We need the roof of a small quadcopter's body, 100,000 a year; sizes are in mm from the ground under the rotor centre, x to the tail, z up. It sits on a frame at z 28.5, stepping down to 20.5 ahead of x -34, with screws from below at (-24, ±15.8), (27, ±15.8) and (-37.5, 0), the last from z 30, and 3.2 pegs at (3, ±16), and on top it carries a 69.6 x 27.4 panel at z 45 from x -35.4, fixed at (25.2, ±8.4) and (-31, 0). From above it must close the seats of a camera pod's 5 mm journals (x -63, z 27.5, cheeks 26.2 apart, 9 N each in a knock) and of a servo's 7 mm boss at the same height, x -44.5 and y 12.5 to 13.7, and hold the servo's case, 7.8 x 17.5 from y -5 with its top at z 39.5, and it must guide and catch a 47 g battery, 26.6 wide with its top at z 42.3 and two 1 mm ribs on it at y ±11.4 that reach z 43.5, that enters at x 61.7, latches at x 60 and pulls with up to 4.7 N.

Everything inside this cover comes up from below or slides in from the tail, so all its inner features can hang from the roof and leave the mould downward. It is moulded in ABS with 1 mm walls and 1 degree of draft on the flanks.

The journal seats are half rounds of 5.2 mm, open at the bottom; the frame's forks close them. A wall behind them has a 7.2 mm seat for the servo's boss, which keeps the gears in mesh. Two rails run 0.25 mm above the battery, with a ramp at the mouth, and a block on each side behind x 60.4 catches its latches.

The bosses for the screws from below are 3.6 mm with 1.35 mm pilots, 7 mm deep. The flanks fit round the frame's pegs, which centre the shell. Three long openings under the panel save mass where nobody sees them.

The part in build123d (millimetres):

```python
"""Upper shell."""

import functools
from math import cos, radians, sin, tan
from build123d import *

WALL, DRAFT, GAP = 1, 1, 0.1
SIDES = (-1, 1)
LIP_Z = 28.5
NOSE_X, BULKHEAD_X, STEP_X, TAIL_X = -75.3, -49.8, -34, 61.7
CHEEK_IN, CHEEK_FLAT, CHEEK_OUT, CHEEK_END_X = 13.1, 17.3, 20.6, -46
SKIRT_Z, SCOOP_Z, SCOOP_ANGLE, CROWN = 20.5, 41.5, 20, 0.5
FLANK = [(-36.5, 19.1), (0, 18.8), (25, 18.1), (45, 17), (TAIL_X, 15.9), (75, 14.9)]  # x, half width
ROOF = [(-82, 37.2, 17.3), (-69, 40.5, 17.3), (-54, 43.7, 17.3), (-37, 45.6, 17.1), (-14, 46.3, 17),
        (10, 46.3, 16.6), (34, 46.1, 15.7), (56, 45.6, 14.4), (76, 44.8, 13)]  # x, height, half width of the crown
PANEL_X0, PANEL_X1, PANEL_W, PANEL_R = -35.4, 34.2, 27.4, 5.5
PANEL_Z = 45
PANEL_SCREWS, PANEL_SCREW_Z = [(25.2, s * 8.4) for s in SIDES], 47.2
PANEL_POST, PANEL_POST_Z = (-31, 0), 42.7
TILT_X = -63
TILT_Z = 27.5
TRUNNION_D = 5
TRUNNION_PLAY = 0.2
MODULE = 0.5
WHEEL_TEETH = 37
PINION_TEETH = 37
FORK_HALF = 3.9
SERVO_FORK_Z = 26
SERVO_X = TILT_X + MODULE * (WHEEL_TEETH + PINION_TEETH) / 2
SERVO_HALF = 3.9
SERVO_Y0 = -5
SERVO_Y1 = 12.5
SERVO_Z1 = 39.5
SERVO_BOSS_D = 7
PACK_Y = 13.3
PACK_PLAY = 0.25
PACK_TOP = 42.3
PACK_X0 = -26
CATCH_X = 60.3
SHELL_SCREWS = [(x, s * 15.8) for x in (-24, 27) for s in SIDES]
NOSE_SCREW, NOSE_POST_Z = (-37.5, 0), 30
BOSS_D = 3.6
PILOT_D = 1.35
CLEAR_D = 1.9
ROOF_RIB_Z = PACK_TOP + PACK_PLAY
TUNNEL_Y = PACK_Y + PACK_PLAY


def lean(height, angle=DRAFT):
    return height * tan(radians(angle))


def prism(points, z0, z1, taper=0, radius=0):
    """An outline at z0, carried to z1 and narrowing by taper."""
    with BuildPart() as part:
        with BuildSketch(Plane.XY.offset(z0)) as outline:
            area = sum(a[0] * b[1] - b[0] * a[1] for a, b in zip(points, [*points[1:], points[0]]))
            Polygon(*(points if area > 0 else points[::-1]), align=None)
            if radius:
                fillet(outline.vertices(), radius)
        extrude(amount=z1 - z0, taper=taper)
    return part.part


def block(x0, x1, y0, y1, z0, z1, taper=0, radius=0):
    """A rectangle at z0, carried to z1 and narrowing by taper."""
    if not taper:
        return prism([(x0, y0), (x1, y0), (x1, y1), (x0, y1)], z0, z1, 0, radius)
    less = lean(abs(z1 - z0), taper)
    with BuildPart() as part:
        for z, inset in ((z0, 0), (z1, less)):
            with BuildSketch(Plane.XY.offset(z)) as outline:
                with Locations(((x0 + x1) / 2, (y0 + y1) / 2)):
                    Rectangle(abs(x1 - x0) - 2 * inset, abs(y1 - y0) - 2 * inset)
                if radius:
                    fillet(outline.vertices(), radius - inset)
        loft(ruled=True)
    return part.part


def turned(points, arc=360):
    """A profile of (radius, z) turned about z."""
    with BuildPart() as part:
        with BuildSketch(Plane.XZ):
            Polygon(*points, align=None)
        revolve(axis=Axis.Z, revolution_arc=arc)
    return part.part


def post(d, z0, z1, taper=0, at=(0, 0)):
    """A round of diameter d at z0, carried to z1 and narrowing by taper."""
    return Pos(*at) * turned([(0, z0), (d / 2, z0), (d / 2 - lean(abs(z1 - z0), taper), z1), (0, z1)])


def pilot(z0, z1, at=(0, 0)):
    """A screw's pilot hole with its lead-in at z0."""
    way = 1 if z1 > z0 else -1
    return Pos(*at) * turned([(0, z0), (PILOT_D / 2 + 0.3, z0), (PILOT_D / 2, z0 + 0.3 * way), (PILOT_D / 2, z1), (0, z1)])


def plan_body(inset=0.0, draft=DRAFT):
    """The flanks with the swell of the cheeks."""
    with BuildPart() as part:
        for z in (10, 52):
            less = inset + lean(z - LIP_Z, draft)
            run = [(x, y - less) for x, y in FLANK]
            with BuildSketch(Plane.XY.offset(z)):
                with BuildLine():
                    Line((-80, CHEEK_OUT - less), (CHEEK_END_X, CHEEK_OUT - less))
                    Spline((CHEEK_END_X, CHEEK_OUT - less), run[0], tangents=((1, 0), (1, -0.01)), tangent_scalars=(0.6, 0.6))
                    Spline(*run, tangents=((1, -0.01), (1, -0.08)))
                    mirror(about=Plane.XZ)
                    Line((-80, CHEEK_OUT - less), (-80, less - CHEEK_OUT))
                    Line(run[-1], (run[-1][0], -run[-1][1]))
                make_face()
        loft(ruled=True)
    return part.part


def roof_body(inset=0.0):
    """The crowned top with its long chamfers."""
    with BuildPart() as part:
        for x, top, half in ROOF:
            y, z = half - 0.45 * inset, top - inset
            with BuildSketch(Plane.YZ.offset(x)) as section:
                with BuildLine():
                    ThreePointArc((-y, z - CROWN), (0, z), (y, z - CROWN))
                    Polyline((y, z - CROWN), (y + 6, z - CROWN - 6.6), (y + 6, 8), (-y - 6, 8), (-y - 6, z - CROWN - 6.6), (-y, z - CROWN))
                make_face()
                fillet(section.vertices().sort_by(Axis.Y)[-2:], 2 - inset)
        loft()
    return part.part


def nose_body(inset=0.0):
    """The side view of the nose and the sole, drawn in at both sides for the chamfer of the cheeks."""
    stations = [(CHEEK_FLAT, NOSE_X, 7, 33.3, 4.5), (21, -70, 3.5, 32.6, 2)]  # y, front, upper radius, its height, lower radius
    with BuildPart() as part:
        for y, front, upper, high, lower in [*[(-s[0], *s[1:]) for s in reversed(stations)], *stations]:
            x, upper, lower, y = front + inset, upper - inset, lower - inset, y - 0.5 * inset * (1 if y > 0 else -1)
            brow = (x + lean(high - SKIRT_Z), high)
            crest = (brow[0] + upper * (1 - cos(radians(60))), high + upper * sin(radians(60)))
            with BuildSketch(Plane.XZ.offset(-y)):
                with BuildLine():
                    RadiusArc((x + lower, SKIRT_Z - lower), (x, SKIRT_Z), lower)
                    Line((x, SKIRT_Z), brow)
                    RadiusArc(brow, crest, upper)
                    Polyline(crest, (crest[0] + 40, crest[1] + lean(40, 30)), (80, 62), (80, SKIRT_Z - lower), (x + lower, SKIRT_Z - lower))
                make_face()
        loft(ruled=True)
    return part.part


def scoop_body(inset=0.0):
    """The ramp behind the camera bay."""
    foot = Plane((BULKHEAD_X - 2, 0, SCOOP_Z - lean(2, SCOOP_ANGLE) - 1.1 * inset), (0, 1, 0), (1, 0, 0))
    half = CHEEK_IN + 0.3 + inset
    with BuildPart() as part:
        with BuildSketch(foot) as section:
            with BuildLine():
                ThreePointArc((-half, 0.3), (0, 0), (half, 0.3))
                Polyline((half, 0.3), (half + 1, 8), (-half - 1, 8), (-half, 0.3))
            make_face()
            fillet(section.vertices().sort_by(Axis.Y)[:2], 0.6 + inset)
        extrude(amount=20, dir=(cos(radians(SCOOP_ANGLE)), 0, sin(radians(SCOOP_ANGLE))))
    return part.part


def camera_bay(inset=0.0, top=50, taper=-0.5):
    """The gap between the cheeks; it opens away from the seam under the shell."""
    return block(-90, BULKHEAD_X + inset, -CHEEK_IN - inset, CHEEK_IN + inset, SKIRT_Z, top, taper, 1 + inset)


def panel_bed(inset=0.0):
    edge = 0.15 + inset
    return block(PANEL_X0 - edge, PANEL_X1 + edge, -PANEL_W / 2 - edge, PANEL_W / 2 + edge, PANEL_Z - inset, 50, -2, PANEL_R + edge)


@functools.cache
def hull(inset=0.0):
    """The whole body as one solid; with inset, the room inside it."""
    with BuildPart() as part:
        add(plan_body(inset))
        add(roof_body(inset), mode=Mode.INTERSECT)
        add(nose_body(inset), mode=Mode.INTERSECT)
    return part.part


@functools.cache
def upper_hull(inset=0.0):
    with BuildPart() as part:
        add(hull(inset))
        split(bisect_by=Plane.XY.offset(SKIRT_Z))
        add([camera_bay(inset), scoop_body(inset), panel_bed(inset)], mode=Mode.SUBTRACT)
    return part.part


def under_shell(rise=0.0):
    """All that lies under the shell's stepped lower edge."""
    with BuildPart() as part:
        with BuildSketch(Plane.XZ):
            Polygon((-120, -20), (120, -20), (120, LIP_Z + rise), (STEP_X - rise, LIP_Z + rise), (STEP_X - 0.3 - rise, SKIRT_Z + rise), (-120, SKIRT_Z + rise), align=None)
        extrude(amount=60, both=True)
    return part.part


def seat_slot(x, d, flare):
    """A seat for a journal of diameter d at the height of the tilt axis, open downward."""
    r = (d + TRUNNION_PLAY) / 2
    with BuildPart() as part:
        with BuildSketch(Plane.XZ):
            with BuildLine():
                ThreePointArc((x - r, TILT_Z), (x, TILT_Z + r), (x + r, TILT_Z))
                Polyline((x + r, TILT_Z), (x + r + flare, SKIRT_Z - 1), (x - r - flare, SKIRT_Z - 1), (x - r, TILT_Z))
            make_face()
        extrude(amount=CHEEK_IN + WALL + 1, both=True)
    return part.part


def trunnion_slot():
    """The upper half of each trunnion's seat, and under it the room for the frame's fork."""
    half = FORK_HALF + GAP
    with BuildPart() as part:
        with BuildSketch(Plane.XZ):
            Polygon((TILT_X - half - 0.4, SKIRT_Z - 1), (TILT_X + half + 0.4, SKIRT_Z - 1), (TILT_X + half, TILT_Z), (TILT_X - half, TILT_Z), align=None)
            with Locations((TILT_X, TILT_Z)):
                Circle((TRUNNION_D + TRUNNION_PLAY) / 2)
        extrude(amount=CHEEK_IN + WALL + 1, both=True)
    return part.part


def rail(side):
    """One of the two over the pack, with a ramp at the mouth."""
    with BuildPart() as part:
        add(block(PACK_X0 + 2, TAIL_X - 0.5, side * 4, side * 4.9, ROOF_RIB_Z, 47, -0.5))
        split(bisect_by=Plane((TAIL_X - 4.2, 0, ROOF_RIB_Z), z_dir=(-sin(radians(25)), 0, cos(radians(25)))))
    return part.part


@functools.cache
def make_upper_shell():
    s1 = SERVO_X + SERVO_HALF + GAP
    with BuildPart() as inner:
        add([post(BOSS_D, LIP_Z, 47, -0.7, at) for at in SHELL_SCREWS])
        add([block(x - 1.2, x + 1.2, y, y * 1.25, LIP_Z, 47, -0.7) for x, y in SHELL_SCREWS])
        add(post(BOSS_D, NOSE_POST_Z, 47, -0.7, NOSE_SCREW))
        add([post(BOSS_D + 0.4, ROOF_RIB_Z, 47, -1, at) for at in PANEL_SCREWS])
        add(post(BOSS_D + 2.6, PANEL_POST_Z - WALL, 47, -1, PANEL_POST))
        for side in SIDES:
            add(rail(side))
            add(block(CATCH_X + 0.08, 64, side * (TUNNEL_Y + 0.08), side * 18, LIP_Z, 47, -0.55))  # catches for the latches
        add([block(-50, s1 + 1, y, y + 1, SERVO_Z1 + GAP, 47, -0.5) for y in (-2, 8)])  # servo cradle
        add(block(-50, s1 + 1, SERVO_Y0 - 1.1, SERVO_Y0 - 0.2, TILT_Z + 5, 47, -0.5))
        add(block(-50, s1 + 1.3, SERVO_Y1 + 0.3, SERVO_Y1 + 1.3, SERVO_FORK_Z + 0.2, 47, -0.5) - seat_slot(SERVO_X, SERVO_BOSS_D, 0.2))  # seats the servo's boss and so keeps the gears in mesh
        add([block(s1 + GAP, s1 + 1, y0, y1, TILT_Z + 5, 47, -0.5) for y0, y1 in ((SERVO_Y0 - 1.1, -3), (6, SERVO_Y1 + 1.1))])
    with BuildPart() as room:
        add(upper_hull(WALL))
        add(inner.part, mode=Mode.SUBTRACT)
    with BuildPart() as shell:
        add(upper_hull())
        add(room.part, mode=Mode.SUBTRACT)
        add([under_shell(), trunnion_slot()], mode=Mode.SUBTRACT)
        split(bisect_by=Plane((TAIL_X, 0, LIP_Z), z_dir=(cos(radians(0.6)), 0, sin(radians(0.6)))), keep=Keep.BOTTOM)
        add([post(BOSS_D, PANEL_Z, PANEL_SCREW_Z - 1, 1, at) for at in PANEL_SCREWS])
        add([pilot(PANEL_SCREW_Z - 1, ROOF_RIB_Z, at) for at in PANEL_SCREWS], mode=Mode.SUBTRACT)
        add([post(BOSS_D + 0.4, PANEL_POST_Z, PANEL_Z, -1, PANEL_POST), post(CLEAR_D, PANEL_POST_Z - WALL, PANEL_Z, 0, PANEL_POST)], mode=Mode.SUBTRACT)
        add([pilot(LIP_Z, LIP_Z + 7, at) for at in SHELL_SCREWS], mode=Mode.SUBTRACT)
        add(pilot(NOSE_POST_Z, NOSE_POST_Z + 7, NOSE_SCREW), mode=Mode.SUBTRACT)
        add([block(-24, 21, y0, y1, PANEL_Z - 1.5, PANEL_Z + 0.5, 0, 1.5) for y0, y1 in ((-11.5, -5.4), (-3.5, 3.5), (5.4, 11.5))], mode=Mode.SUBTRACT)  # lightening
    return shell.part


result = make_upper_shell()
```
